Beside a vertical axis, cables and tubes hang in a free loop to the moving head. Needed: a holder for the loop's upper end, which also carries the axis's home sensor.

Datum: the axis's middle, and the foot of the bracket that carries it; left is negative.
- Bracket face: 69 mm high here, with M4 threads at x -28, heights 20 and 56.
- In front of the same face stand the axis, its edge at x -20, and from height 138 its motor plate and motor, their edge at x -28.5.
- A moving plate, its edge at x -48, runs 46 mm ahead of the face.
- The 16 mm bundle hangs left of that plate, from a push-in tie with a 5.2 mm stud at x -58, height 138.
- Sensor: M8 x 1, 45 mm long, at x -28, height 76, facing the moving plate with a 1 mm gap; its lead leaves rearwards.
- Pull on the bundle: 20 N any way.
- 100 pieces yearly.

The narrow gap beside the axis calls for a slim upright. I cut it by laser from 8 mm 6061, tap it and anodise it black. The thickness gives the sensor eight turns of its M8 x 1 thread, so it needs no nut on the bracket's side.

The stem is 16 mm wide. Its right edge at x -21 clears the axis by 1 mm. From height 135 the edge steps back to x -30, which leaves 1.5 mm to the motor. The sensor's hole sits above the bracket's top edge, so the lead gets out at the back.

The head reaches left to x -66 for the tie's 5.5 mm hole, which lets the bundle hang clear of the moving plate. There is a second such hole at x -42.

The weakest section is at the sensor's hole, where 8 x 8 mm is left. There 20 N x 62 mm = 1.24 N m gives 15 MPa.

The model, in FreeCAD:

```python
"""Cable mast."""

import math

import FreeCAD as App
import Part
from FreeCAD import Vector

CLEAR = {3: 3.4, 4: 4.5, 5: 5.5, 6: 6.6}
MAST_T = 8
MAST_X = -28
MAST_SCREWS = (20, 56)
HOME_Z = 76
MAST_OUTLINE = ((-21, 10, 2), (-21, 135, 2), (-30, 135, 2), (-30, 149, 2), (-66, 149, 2), (-66, 127, 2), (-37, 127, 3), (-37, 10, 2))
MAST_TIES = ((-58, 138), (-42, 138))
MAST_TIE_HOLE = 5.5
Y = Vector(0, 1, 0)


def outline(y, points):
    """A face through (x, z, corner radius), with square corners."""
    corners = on_y(y, points)
    arcs = []
    for i, p in enumerate(corners):
        r = points[i][2]
        back = (corners[i - 1] - p).normalize()
        ahead = (corners[(i + 1) % len(corners)] - p).normalize()
        middle = p + (back + ahead) * (r * (1 - math.sqrt(0.5)))
        arcs.append((p + back * r, middle, p + ahead * r))
    edges = []
    for i, arc in enumerate(arcs):
        edges.append(Part.LineSegment(arcs[i - 1][2], arc[0]).toShape())
        edges.append(Part.Arc(*arc).toShape())
    return Part.Face(Part.Wire(edges))


def prism(points, span):
    """An outline in (x, z), extruded over a span of Y."""
    return outline(span[0], points).extrude(Y * (span[1] - span[0]))


def drill(shape, d, points, way, depth):
    for p in points:
        shape = shape.cut(Part.makeCylinder(d / 2, depth, p, way))
    return shape


def on_y(y, points):
    return [Vector(p[0], y, p[1]) for p in points]


mast = prism(MAST_OUTLINE, (-MAST_T, 0))
mast = drill(mast, CLEAR[4], [Vector(MAST_X, 0, z) for z in MAST_SCREWS], -Y, MAST_T)
mast = drill(mast, 8, [Vector(MAST_X, 0, HOME_Z)], -Y, MAST_T)
mast = drill(mast, MAST_TIE_HOLE, on_y(0, MAST_TIES), -Y, MAST_T)

result = mast
Part.show(result)
```
